For the left forearm of an indoor robot we still need the half that visitors see. The forearm slopes 35 degrees down from the elbow axis; distances along it start there.

- **Elbow pin:** 18 mm across, on that axis, with an M5 thread. Its inner end is 223 mm from the robot's middle plane, just outside the arm's surface. The screw must come from inside your shell.
- **Inner half:** two bosses, 6 mm across, for 2.9 mm tapping screws. They stand 45 and 128 mm along and 2 mm above the centre line, with tips 195 and 189 mm from the middle plane.
- **Trim cover:** an oval of about 178 x 85 mm that reaches 0.7 mm below your surface and hides those two screws. It surrounds the elbow axis, where it has a hole about 24.6 mm across.

The surface is given, 306 mm long. A visitor on the elbow pulls the forearm with up to 110 N, which passes from the pin to the inner half. 1,000 a year.

The pull enters at the pin and must leave through two bosses, so those three places get the detail. The shell itself is a 2.5 mm ABS moulding, drawn sideways.

At the elbow a hollow pad, 23 mm across, stands just proud of the surface. The pin sits in a recess 18.2 mm wide and 1 mm deep, whose wall leans out 10 degrees. The pin's edge therefore bears at the foot of the wall and beds in: at the 40 MPa where ABS yields, a strip 110 / (18 x 40) = 0.15 mm high carries the 110 N. That costs 0.03 mm of crush, and the M5 screw only clamps.

Each tapping screw has a well that runs inwards to the inner half's boss. A shallow cone in the well's end centres the boss, so the pull does not rest on the thin screw alone. The wells are 7 mm wide inside, for head and key.

The oval is let in 0.8 mm, which leaves 0.1 mm under the cover for thin adhesive and 1.7 mm of wall behind it. Both wells open inside the oval, so the finished arm shows no screws.

On that 1.7 mm wall alone, the wells would be too weak at the root. They stand up to 28 mm tall, and half the pull at the tip bends the root with 55 x 28 = 1,540 N mm. Round a root 12 mm across, that is 1,540 / (π x 12) = 41 N mm per mm of wall, or 6 x 41 / 1.7² = 85 MPa, twice the 40 MPa at which ABS yields. So a rib inside, at least 15 mm high, runs along the forearm as the pull does, from 12 mm along through the first well to the second. Its draft thins it from 1.7 mm at the wall to 1.3 mm at the top. Even counted as 1.3 mm throughout, it takes the bending at 1,540 / (1.3 x 15² / 6) = 32 MPa, and the cover hides any sink marks.

The part in build123d (millimetres):

```python
"""Forearm outer left, drawn where it sits on the robot: z up from the floor, front toward -X, left toward -Y, middle plane at y = 0.
The elbow axis runs along Y at x = -72, z = 912."""

import functools
import math
from bisect import bisect
from build123d import *

BODY = [
    (100, -261, 0, 262, 0, 262, 0, 0), (200, -237, 0, 236, 0, 237, 0, 0), (300, -216, 0, 208, 0, 215, 0, 0),
    (400, -198, 0, 181, 0, 196, 0, 0), (500, -181, -1, 154, 0, 179, 0, 0.03), (600, -165, -2.5, 128, 0, 162, 0, 0.1),
    (700, -153, -5.5, 106, 0, 145, 0, 0.24), (800, -144, -11.5, 83, 0, 125, 0, 0.44), (880, -136, -16, 58, 0, 104, 0, 0.6),
    (935, -130, -16, 40, 0, 89, 0, 0.66), (985, -129, -20, 40, 0, 88, 1, 0.66), (1035, -138, -18, 70, 0, 108, 4, 0.6),
    (1095, -140, -14, 108, 0, 128, 6, 0.52), (1150, -128, -4, 130, 0, 134, 6, 0.46), (1190, -110, 2, 122, 0, 121, 6, 0.43),
    (1222, -92, 0, 101, 0, 96, 6, 0.42)]
NECK = [(1216, -1, 55, 111, 0, 56, 0, 0.42), (1228, 9, 57, 106, 0, 48, 0, 0.39), (1246, 16, 59, 102, 0, 42, 0, 0.28),
        (1274, 21, 60, 99, 0, 39, 0, 0.12), (1312, 23, 60, 97, 0, 37, 0, 0)]
HEAD = [(-36, 1309, 1385, 1459, 0, 70, 10, 0), (-28, 1299, 1385, 1463, 0, 77, 10, 0), (-10, 1290, 1385, 1466, 0, 85, 9, 0),
        (25, 1286, 1385, 1468, 0, 92, 8, 0), (70, 1290, 1386, 1464, 0, 94, 7, 0), (115, 1298, 1387, 1458, 0, 94, 6, 0),
        (162, 1310, 1390, 1452, 0, 93, 5, 0)]
FACE = [(-52, 1317, 1385, 1452, 0, 62, 10, 0), (-36, 1311, 1385, 1458, 0, 68, 10, 0)]
UPPER_ARM = [(882, -116, -80, -44, -261, 18, 5, 0), (930, -107, -67, -28, -256, 20, 5, 0), (985, -93, -47, 2, -245, 24, 5, 0),
             (1065, -68, -16, 36, -224, 28, 5, 0), (1130, -40, 8, 55, -198, 29, 5, 0), (1186, -18, 26, 68, -165, 26, 5, 0)]
FOREARM = [(-34, -42, 0, 38, -205, 17, 5, 0), (40, -47, 0, 56, -202, 20, 5, 0), (120, -52, 0, 58, -198, 22, 5, 0),
           (200, -50, -4, 42, -192, 20, 5, 0), (272, -33, -8, 17, -184, 16, 5, 0)]
UPPER_OVAL = [(-4, 1133), (-30, 1116), (-59, 1055), (-83, 980), (-95, 926), (-83, 906), (-58, 926), (-22, 985), (6, 1055), (13, 1110)]
FORE_OVAL = [(-25, -2), (-13, 22), (40, 44), (100, 46), (142, 28), (153, -2), (136, -30), (90, -39), (35, -36), (-13, -25)]  # along, across
WALL = 2.5  # moulded shells
DRAFT = 0.7  # of trimmed edges
ELBOW, FOREARM_DROP = (-72, 912), 35
ELBOW_D = 18
ELBOW_IN = 223
UPPER_SCREWS = [(-62, 955), (-37, 1020), (-12, 1082)]
FORE_SCREWS = [(45, 2), (128, 2)]
FORE_RIB, RIB_TOP = [(12, 1.35), (12, 2.65), (128, 2.65), (128, 1.35)], -202  # along, across; it braces the screw wells against the pull
CLEAR = {3: 3.4, 4: 4.5, 5: 5.5, 6: 6.6, 8: 9}  # ISO 273 clearance holes


def sin(degrees):
    return math.sin(math.radians(degrees))


def cos(degrees):
    return math.cos(math.radians(degrees))


def tan(degrees):
    return math.tan(math.radians(degrees))


ALONG_HEAD = Plane((0, 0, 0), x_dir=(0, 0, 1), z_dir=(1, 0, 0))
ALONG_FOREARM = Plane((ELBOW[0], 0, ELBOW[1]), x_dir=(-sin(FOREARM_DROP), 0, cos(FOREARM_DROP)), z_dir=(-cos(FOREARM_DROP), 0, -sin(FOREARM_DROP)))
SKINS = {"body": (BODY, (0, 0), Plane.XY), "neck": (NECK, (0, 0), Plane.XY), "head": (HEAD, (0, 88), ALONG_HEAD),
         "face": (FACE, (0, 0), ALONG_HEAD), "upper arm": (UPPER_ARM, (32, 38), Plane.XY), "forearm": (FOREARM, (34, 36), ALONG_FOREARM)}


def row_at(rows, s):
    """The row at station s, on smooth curves through the given rows."""
    k = min(max(bisect([r[0] for r in rows], s) - 1, 0), len(rows) - 2)

    def rate(i):
        a, b = rows[max(i - 1, 0)], rows[min(i + 1, len(rows) - 1)]
        return [(v - u) / (b[0] - a[0]) for u, v in zip(a, b)]

    h = rows[k + 1][0] - rows[k][0]
    t = (s - rows[k][0]) / h
    return [(1 + 2 * t) * (1 - t) ** 2 * a + t * (1 - t) ** 2 * h * p + t * t * (3 - 2 * t) * b + t * t * (t - 1) * h * q
            for a, b, p, q in zip(rows[k], rows[k + 1], rate(k), rate(k + 1))]


def doming(name, s):
    """How far the domes at the ends have drawn the section in: 1 outside them, 0 at the tip."""
    rows, domes, _ = SKINS[name]
    return math.prod(math.sqrt(1 - (1 - left / depth) ** 2) for depth, left in zip(domes, (s - rows[0][0], rows[-1][0] - s)) if depth and left < depth)


def spot(name, s, turn):
    """The point of a skin at station s, so many degrees round from its high edge."""
    _, low, widest, high, centre, half, full, lean = row_at(SKINS[name][0], s)
    size = (1 + full / 100 * sin(2 * turn) ** 2) * doming(name, s)
    c = size * cos(turn)
    u = widest + (high - low) / 2 * c + ((high + low) / 2 - widest) * c * c
    return Vector(u, centre + half * size * sin(turn), s + lean * u)


def section(name, s, grow, arc):
    """A flat outline of the skin, grown square to its surface. An arc short of a full turn is closed by its chord."""
    closed = arc[1] - arc[0] == 360
    count = round((arc[1] - arc[0]) / 15)
    turns = [arc[0] + (arc[1] - arc[0]) * k / count for k in range(count + (not closed))]
    axis = Vector(-row_at(SKINS[name][0], s)[7], 0, 1).normalized()

    def normal(t):
        return (spot(name, s, t + 0.5) - spot(name, s, t - 0.5)).cross(spot(name, s + 0.002, t) - spot(name, s - 0.002, t)).normalized()

    shift = (sum(normal(t).dot(axis) for t in range(0, 360, 45)) / 8) ** 3 * (1 - doming(name, s) ** 4)
    points = []
    for t in turns:
        n = normal(t)
        flat = n - axis * n.dot(axis)
        points.append(spot(name, s, t) + (axis * shift + flat * ((1 - shift * n.dot(axis)) / flat.dot(flat))) * grow)
    curve = Edge.make_spline(points, periodic=closed, parameters=list(range(count + 1)))
    return SKINS[name][2] * Wire([curve] if closed else [curve, Edge.make_line(points[-1], points[0])])


@functools.cache
def hull(name, grow=0, arc=(0, 360), span=None):
    """A skin as a solid, or the part of it within an arc and a span of stations."""
    rows, domes, _ = SKINS[name]
    first, last = span or (rows[0][0], rows[-1][0])
    if any(domes):  # sections crowd toward a dome's tip
        a, b, steps = 4 if domes[0] else 25, 176 if domes[1] else 155, 20
        low, high = -1 if domes[0] else -cos(a), 1 if domes[1] else -cos(b)
        stations = [first + (last - first) * (-cos(a + (b - a) * k / steps) - low) / (high - low) for k in range(steps + 1)]
    else:
        stations = [r[0] for r in rows if first <= r[0] <= last]
        while len(stations) < 15:
            stations = sorted(stations + [(a + b) / 2 for a, b in zip(stations, stations[1:])])
    return Solid.make_loft([section(name, s, grow, arc) for s in stations])


def inset(points, by):
    """A closed run of points moved inward."""
    pairs = list(zip(points, points[1:] + points[:1]))
    sense = math.copysign(1, sum(a[0] * b[1] - a[1] * b[0] for a, b in pairs))
    normals = [Vector(a[1] - b[1], b[0] - a[0]).normalized() * sense for a, b in pairs]
    moves = [(m + n) * (by / (1 + m.dot(n))) for m, n in zip(normals[-1:] + normals, normals)]
    return [(p[0] + m.X, p[1] + m.Y) for p, m in zip(points, moves)]


def side_cut(curve=(), corners=(), near=0, far=-300, draft=DRAFT, grow=0):
    """An outline seen from the side (a smooth curve, then corners), drawn out along Y and narrowing by its draft."""
    wires = []
    for y in (near, far):
        points = [(x, y, z) for x, z in inset([*curve, *corners], abs(y - near) * tan(draft) - grow)]
        smooth, sharp = points[:len(curve)], points[len(curve):]
        steps = [math.dist(a, b) for a, b in zip(curve, [*curve[1:], *curve[:not corners]])]
        edges = [Edge.make_spline(smooth, periodic=not corners, parameters=[sum(steps[:k]) for k in range(len(steps) + 1)])] if curve else []
        if corners:
            edges += Wire.make_polygon(smooth[-1:] + sharp + smooth[:1], close=not curve).edges()
        wires.append(Wire(edges))
    return Solid.make_loft(wires, ruled=True)


def post(at, way, d, length, draft=0):
    """A round bar from a point, widening by its draft."""
    plane = Plane(at, z_dir=way)
    return Solid.make_cone(d / 2, d / 2 + length * tan(draft), length, plane) if draft else Solid.make_cylinder(d / 2, length, plane)


def across(xz, start, end, d, draft=0):
    """A round bar along Y."""
    return post((xz[0], start, xz[1]), (0, end - start, 0), d, abs(end - start), draft)


def on_forearm(along, aside):
    point = ALONG_FOREARM.from_local_coords((aside, 0, along))
    return point.X, point.Z


def arm_screws(name):
    """Where the halves of an arm shell are screwed together: the place seen from the side, and the y at which they meet."""
    places = [(at, at[1]) for at in UPPER_SCREWS] if name == "upper arm" else [(on_forearm(*at), at[0]) for at in FORE_SCREWS]
    return [(at, round(sum(row_at(SKINS[name][0], s)[4:6])) - 13) for at, s in places]


def oval_of(name):
    return UPPER_OVAL if name == "upper arm" else [on_forearm(*at) for at in FORE_OVAL]


def outer_half(name, pads=(), rib=()):
    """The half that shows, with a recess for the oval cover and screw wells under it."""
    with BuildPart() as half:
        add(hull(name, 0, (180, 360)))
        with BuildPart(mode=Mode.SUBTRACT):
            add(side_cut(oval_of(name), near=-190, draft=0))
            add(hull(name, 3, (182, 358)), mode=Mode.INTERSECT)
            add(hull(name, -0.8, (90, 450)), mode=Mode.SUBTRACT)
        for at, face, root, d, _ in pads:
            add(across(at, face, root, d, 2))
        with BuildPart(mode=Mode.SUBTRACT):
            add(hull(name, -WALL, (90, 450)))
            for at, face, root, d, floor in pads:
                add(across(at, face + floor, root + 1, d - 2 * WALL, 2))
            add([across(at, y + 1, y - 60, 11, 1) for at, y in arm_screws(name)], mode=Mode.SUBTRACT)
        add([across(at, y + 1, y - 18, 11, 1) for at, y in arm_screws(name)])  # the wells reach into the other half
        if rib:  # it runs through the wells before they are hollowed
            with BuildPart():
                add(side_cut(corners=rib, near=RIB_TOP, draft=-DRAFT))
                add(hull(name, 1 - WALL, (90, 450)), mode=Mode.INTERSECT)
        add([across(at, y - WALL, y - 60, 7, 1) for at, y in arm_screws(name)], mode=Mode.SUBTRACT)
        add([across(at, y, y + 2, 6.3, 20) for at, y in arm_screws(name)], mode=Mode.SUBTRACT)  # the other half's boss centres here
        add([across(at, y + 1, y - 5, 3.2) for at, y in arm_screws(name)], mode=Mode.SUBTRACT)
    return half.part


@functools.cache
def make_forearm_outer_left():
    with BuildPart() as half:
        add(outer_half("forearm", [(ELBOW, -ELBOW_IN - 1, -210, ELBOW_D + 5, WALL + 1)], [on_forearm(*at) for at in FORE_RIB]))
        add(across(ELBOW, -ELBOW_IN, -ELBOW_IN - 2, ELBOW_D + 0.2, 10), mode=Mode.SUBTRACT)
        add(across(ELBOW, -215, -230, CLEAR[5]), mode=Mode.SUBTRACT)
    return half.part


result = make_forearm_outer_left()
```
